A robot hand's forearm shell is located near its foot by four of these, each clamped under a screw that also ties the hand to its base.

Datum: the screw's axis, with z = 0 on the base lug's flat face, pointing outward.

- Screw: M4 x 16 cap head, 7 mm across and 4 mm high, tightened from outside with a 3 mm key.
- Shell: 10 mm hole on the same axis. Its outside crosses the axis at z = 8.8 mm and falls away at 35 degrees toward one side. Its wall is 1 mm thick, and its inside crosses the axis at z = 7.6 mm.
- Nothing may stand out of the shell's surface.
- The piece takes the screw's full clamping force and keeps the shell from turning or lifting.
- Dry indoor use; the screws are undone whenever the hand is mounted.
- 800 a year.

I make this a cup: it takes the screw's head, and its outside locates the shell. At 9.9 mm across it leaves 0.05 mm of radial clearance in the 10 mm hole, with a 0.3 mm lead-in at the foot.

The floor is 2 mm thick with a 4.5 mm hole. It puts the head's top at z = 6 mm, just under the shell's surface even on the falling side. The 8 mm bore leaves 0.5 mm round the head and a wall of 0.95 mm. The clamping force passes only through the floor, so that thin wall carries just the shell's side load.

The mouth is cut at 35 degrees to follow the shell, and crosses the axis at 8.1 mm, 0.7 mm below the surface. On the side toward the base, where the cup must stop the shell from lifting, it enters the hole by 0.5 mm. With the mouth at 7.9 mm it would enter by only 0.3 mm, and an ordinary edge break of 0.25 mm would leave almost nothing of that. I ask the shell's designer to have the hole's inner edge only deburred, by 0.1 mm at most, and the cup's rim is deburred by no more than that. The cup then bears on 0.3 mm of the wall there, and its rim still lies 0.2 mm below the surface where it comes closest. The piece is turned from 6061 bar, and the slanted cut is its one milled face. It is anodised black.

The part in CadQuery (millimetres):

```python
"""Shell peg. A cup that reaches into the shell's hole and is screwed to a lug of the base; its mouth is slanted to the shell."""

import math
import cadquery as cq

LEAD_IN = 0.3
PEG_D = 10
PEG_BORE = 8
PEG_FOOT = 37.5
PEG_FLOOR = 2
PEG_MOUTH = 45.6  # 0.5 into the shell's hole on the side toward the base; deburr the rim by 0.1 at most
PEG_SLANT = 35
FIT = 0.05
CLEAR = {2: 2.4, 2.5: 2.9, 3: 3.4, 4: 4.5, 6: 6.6}
sin = lambda degrees: math.sin(math.radians(degrees))
cos = lambda degrees: math.cos(math.radians(degrees))


def turned(outline):
    """The solid of revolution of (radius, z) corners."""
    return cq.Workplane("XZ").polyline(outline).close().revolve(360, (0, 0, 0), (0, 1, 0))


r, length = PEG_D / 2 - FIT, PEG_MOUTH - PEG_FOOT
mouth = cq.Plane(origin=(0, 0, length), xDir=(0, 1, 0), normal=(sin(PEG_SLANT), 0, cos(PEG_SLANT)))
above_mouth = cq.Workplane(mouth).rect(3 * PEG_D, 3 * PEG_D).extrude(2 * PEG_D)

result = turned([(CLEAR[4] / 2, 0), (r - LEAD_IN, 0), (r, LEAD_IN), (r, 2 * length), (PEG_BORE / 2, 2 * length), (PEG_BORE / 2, PEG_FLOOR), (CLEAR[4] / 2, PEG_FLOOR)]).cut(above_mouth)
```
